Each side of a lift carriage needs a block that meets the end buffers; on one side the overtravel sensors also see it. The same block should fit left and right.

Datum: the outer face of the carriage's side plate, and the vertical line through the buffers. The plate is 8 mm thick and has two 6.6 holes in a level row, 14 either side of that line. The buffers, 25 in diameter, stand above and below with their axes 27 out from the plate. A fixed upright's face is 46 out. The inductive sensors have their faces 43 out; they begin 15 to one side of the line and are 14 wide. They see any metal at up to 8 mm.

One buffer can push with 1,600 N, up or down. 200 a year, indoors.

The sensors see any metal, so the block can be 6061 aluminium and add little to the moving mass. It is sawn from 30 x 40 bar, with its threads made on the mill, then tumbled and anodised.

It stands 40 mm out. That covers the buffer, whose far edge is at 39.5, and leaves 3 mm to the sensor and 6 to the upright. At 48 mm wide it reaches 24 to each side, so 9 mm of it pass in front of a sensor. Being symmetrical, it serves both sides of the carriage.

The buffer's push gives 1,600 x 27 = 43 N m at the plate. Tipping over the edge of its 30 mm height, 15 mm from the screw row, it pulls each of two M6 screws with 1,440 N. The threads are 15 mm deep, so the screws can engage by 12 mm, which holds that easily in aluminium.

CAD program (build123d, mm):

```python
"""Striker. z = 0 lies on the side plate's outer face, and z points out from it; x runs along the screw row, and y is vertical."""

from build123d import *

UP = Vector(0, 0, 1)
BOTH = (-1, 1)
ON_BASE = (Align.CENTER, Align.CENTER, Align.MIN)
PITCH = {2.5: 0.45, 3: 0.5, 4: 0.7, 5: 0.8, 6: 1, 8: 1.25, 10: 1.5, 12: 1.75}  # coarse threads
CORE = {2.5: 2.05, 3: 2.5, 4: 3.3, 5: 4.2, 6: 5, 8: 6.8, 10: 8.5, 12: 10.2}  # tap drills
BEAM_TAP = 15
STRIKER_OUT, STRIKER_W, STRIKER_H, STRIKER_SCREWS = 40, 48, 30, 28


def at(origin, z=UP, x=None):
    """A place by its origin and the directions of its z and x."""
    return Location(Plane(origin, x_dir=x, z_dir=z))


def block(x0, x1, y0, y1, z0, z1, mode=Mode.ADD):
    with Locations(((x0 + x1) / 2, (y0 + y1) / 2, (z0 + z1) / 2)):
        return Box(abs(x1 - x0), abs(y1 - y0), abs(z1 - z0), mode=mode)


def peg(d, starts, way, length, mode=Mode.ADD):
    with Locations(*[at(start, way) for start in starts]):
        Cylinder(d / 2, length, align=ON_BASE, mode=mode)


def bore(d, starts, way, depth):
    peg(d, starts, way, depth, Mode.SUBTRACT)


def tapped(m, starts, way, depth):
    """Blind threads, drilled three pitches deeper, to the drill's point."""
    drilled = depth + 3 * PITCH[m]
    bore(m, starts, way, depth)
    bore(CORE[m], starts, way, drilled)
    with Locations(*[at(Vector(start) + way * drilled, way) for start in starts]):
        Cone(CORE[m] / 2, 0, 0.3 * CORE[m], align=ON_BASE, mode=Mode.SUBTRACT)


with BuildPart() as striker:
    block(-STRIKER_W / 2, STRIKER_W / 2, -STRIKER_H / 2, STRIKER_H / 2, 0, STRIKER_OUT)
    tapped(6, [(s * STRIKER_SCREWS / 2, 0, 0) for s in BOTH], UP, BEAM_TAP)

result = striker.part
```
